Design the housing that carries a home robot's drive wheel on its swing arm. Heights run outward along the wheel axis from the arm's face.

- Arm: recess 38 mm across and 2 mm deep; three M4 threads on a 46 mm circle; round boss 56 mm across.
- Two 6001 bearings (12 × 28 × 8 mm) side by side, the first starting at 20 mm. They must be held against outward pull.
- Inside, below the bearings, a shaft coupling 20 mm across turns.
- The wheel closes over the housing. Its ribs leave 41 mm free across up to a height of 41.5 mm, where they close over the housing's end, and its web begins at 48 mm.
- The middle of the tyre is at 28.5 mm, its radius 75 mm. Load: 110 N upward, and about 77 N sideways when the tyre skids.
- Household dust, no washing.

Two per robot, 2,000 a year.

Both bearings must be in line with each other and with the spigot that centres them on the arm. A turned part in 6061-T6 gives that, with both seats, the circlip groove and the spigot cut in one chucking: a grooving tool reaches the spigot behind the flange before the part is cut off.

The barrel reaches 39.5 mm out into the wheel, so the middle of the tyre falls between the bearing centres at 24 and 32 mm. Upright load then hardly tilts the pair. A skid does: 77 × 75 / 8 = 720 N on each bearing, which a 6001 bears.

The barrel is 35 mm across, which leaves 3.5 mm round the bearings. Its end stays 2 mm short of the wheel's ribs. A 24 mm bore clears the coupling by 2 mm, and its end is the shoulder for the first bearing. A circlip at 36 mm holds the second.

The 4 mm flange matches the arm's boss and takes three screws.

The model, in build123d:

```python
"""Bearing housing."""

import math
from build123d import *

ARM_R = 28
RUN_PLAY = 0.04
SPIGOT_D, SPIGOT_H, HOUSING_PCD, HOUSING_FLANGE, HOUSING_D, HOUSING_L, HOUSING_BORE = 38, 2, 46, 4, 35, 39.5, 24
WHEEL_BEARING = (12, 28, 8, 17.1)
AXLE_SEAT = 20
HUB_SEAT = AXLE_SEAT + 2 * WHEEL_BEARING[2]
CLIPS = {8: (7.6, 0.8, 1.5, 3.2), 20: (19, 1.2, 2.6, 4), 28: (29.4, 1.2, 2.9, 4.8), 32: (33.7, 1.2, 3.2, 5.4)}  # DIN 471 and 472: groove, thickness, width, lug


def rod(at, way, d, length):
    return Solid.make_cylinder(d / 2, length, Plane(at, z_dir=way))


def drill(spots, way, d, depth):
    add([rod(Vector(spot) - Vector(way) * 0.01, way, d, depth + 0.02) for spot in spots], mode=Mode.SUBTRACT)


def turned(profile, mode=Mode.ADD):
    """Adds the solid of a profile of (radius, z)."""
    with BuildSketch(Plane.XZ, mode=Mode.PRIVATE) as section:
        Polygon(*profile, align=None)
    revolve(section.sketch, Axis.Z, mode=mode)


def on_circle(pcd, angles):
    return [(pcd / 2 * math.cos(math.radians(a)), pcd / 2 * math.sin(math.radians(a))) for a in angles]


def clip_groove(d, z):
    """The corners of a circlip's groove that begins at z, in rising order."""
    groove, t, _, _ = CLIPS[d]
    return [(groove / 2, z), (groove / 2, z + t + 0.1)]


HOUSING_SCREWS = on_circle(HOUSING_PCD, (0, 120, 240))


def housing_profile():
    bore, spigot = WHEEL_BEARING[1] / 2, (SPIGOT_D - RUN_PLAY) / 2
    groove = clip_groove(WHEEL_BEARING[1], HUB_SEAT)
    outside = [(spigot - 0.4, -SPIGOT_H + 0.2), (spigot, -SPIGOT_H + 0.6), (spigot, 0), (ARM_R, 0), (ARM_R, HOUSING_FLANGE), (HOUSING_D / 2, HOUSING_FLANGE),
               (HOUSING_D / 2, HOUSING_L - 0.5), (HOUSING_D / 2 - 0.5, HOUSING_L)]
    inside = [(HOUSING_BORE / 2, -SPIGOT_H + 0.2), (HOUSING_BORE / 2, AXLE_SEAT), (bore, AXLE_SEAT), (bore, groove[0][1]), *groove, (bore, groove[1][1]), (bore, HOUSING_L - 0.5), (bore + 0.5, HOUSING_L)]
    return outside, inside


outside, inside = housing_profile()
with BuildPart() as housing:  # for two bearings 6001
    turned(outside + inside[::-1])
    drill([(x, y, 0) for x, y in HOUSING_SCREWS], (0, 0, 1), 4.5, HOUSING_FLANGE)

result = housing.part
```
